- Fixed half of the safety valve on a cryopump's vacuum housing. It must seal high vacuum, and let thawed gas out before the inside is 25 kPa above atmosphere.
- Heights are from the housing's end plate, positive outward.
- Plate: 10 mm thick, 3/4-16 O-ring port (SAE J1926-1 size 8) with a 16.36 × 2.21 mm O-ring. The pump's neck stands 25.5 mm from the port's axis.
- Poppet: flat disc 22 mm across, closing at +10 mm on a soft 15 × 2 mm O-ring. Its 3.9 mm stem points inward and needs guiding. It lifts 1.5 mm.
- Spring: 7.5 mm outside, 14 mm fitted length, about 4 N. It pushes inward from a fixed seat 6 mm below the disc.
- Charcoal strainer: a tube 13 mm across, pushed 7 mm in from the vacuum side.
- Closed load: 27 N (23 N of atmosphere plus the spring).
- Wet gas, warming to 60 °C.
- 400 a year.

The seat's diameter sets the opening pressure. On the O-ring's mean diameter of 17 mm, 4 N balances 18 kPa (4 N / 227 mm²), below the 25 kPa limit.

The body is 304L for clean vacuum and wet gas, turned from 24 mm hexagon bar, so the spanner flats come with the stock.

- **O-ring groove:** 1.6 mm deep, so the 2 mm cord is squeezed 20% when the disc meets the face. The 1.5 mm lift is less than the cord's thickness, so the ring cannot slip out under the open disc.
- **Web:** 6 mm thick with a 4 mm hole. The stem can tilt the disc by only about 0.14 mm at the seat, and the O-ring stands 0.4 mm proud.
- **Vents:** six 2.5 mm holes on a 5.1 mm radius. Their inner edges lie at 3.85 mm, just outside the spring, so it does not cover them.
- **Bore:** 12.9 mm, which grips the 13 mm strainer.
- **Stud:** 10 mm long, flush with the plate's inner face, with a 16.8 mm neck for the port's O-ring.

CAD program (OpenSCAD, mm):

```openscad
// Relief body.

$fn = 96;
eps = 0.01;

LEAD_IN = 1;
PORT_THREAD = [19.05, 1.588];
PORT_NECK = [16.8, 3.1];
SEAT_RING = [15, 2];
GROOVE_W = [[2, 2.65], [2.5, 3.3]];  // by cord
GROOVE_DEPTH = [[2, 1.6], [2.5, 1.9], [3.5, 2.7]];
PLATE_T = 10;
RELIEF_AF = 24;
RELIEF_H = 10;
RELIEF_WEB = 6;
RELIEF_BORE = 13;
RELIEF_VENT = 2.5;
RELIEF_VENT_R = 5.1;
POPPET_STEM = 4;
SCREEN_GRIP = 0.1;

function polar(r, angle) = [r * cos(angle), r * sin(angle)];

function circle_of(pcd, count, start = 0) =
    [for (k = [0 : count - 1]) polar(pcd / 2, start + 360 * k / count)];

RELIEF_VENT_XY = circle_of(2 * RELIEF_VENT_R, 6, 30);

module rod(d, z0, z1) {
    translate([0, 0, z0]) cylinder(d = d, h = z1 - z0);
}

module holes(places, d, z0, z1) {
    for (place = places) translate(place) rod(d, z0, z1);
}

// Revolves an outline of (diameter, z).
module turned(points) {
    rotate_extrude() polygon([for (p = points) [p[0] / 2, p[1]]]);
}

module groove(d0, d1, middle, width) {
    z0 = middle - width / 2;
    z1 = middle + width / 2;
    turned([[d0, z0], [d1, z0], [d1, z1], [d0, z1]]);
}

module face_groove(ring, z) {
    groove(ring[0], ring[0] + 2 * lookup(ring[1], GROOVE_W), z, 2 * lookup(ring[1], GROOVE_DEPTH));
}

// A hexagon with its corners chamfered at 30 degrees.
module hexagon(af, z0, z1) {
    drop = 0.1 * af * tan(30);
    intersection() {
        translate([0, 0, z0 - eps])
            cylinder(r = af / 2 / cos(30), h = z1 - z0 + 2 * eps, $fn = 6);
        turned([[0, z0], [0.98 * af, z0], [1.18 * af, z0 + drop], [1.18 * af, z1 - drop], [0.98 * af, z1], [0, z1]]);
    }
}

module port_stud(thread, neck, length) {
    turned([
        [0, -length],
        [thread[0] - 2 * LEAD_IN, -length],
        [thread[0], -length + LEAD_IN],
        [thread[0], -neck[1]],
        [neck[0], -neck[1]],
        [neck[0], eps],
        [0, eps]
    ]);
}

difference() {
    union() {
        hexagon(RELIEF_AF, 0, RELIEF_H);
        port_stud(PORT_THREAD, PORT_NECK, PLATE_T);
    }
    rod(RELIEF_BORE - SCREEN_GRIP, -PLATE_T - eps, RELIEF_H - RELIEF_WEB);
    rod(POPPET_STEM, 0, RELIEF_H + eps);
    holes(RELIEF_VENT_XY, RELIEF_VENT, 0, RELIEF_H + eps);
    face_groove(SEAT_RING, RELIEF_H);
}
```
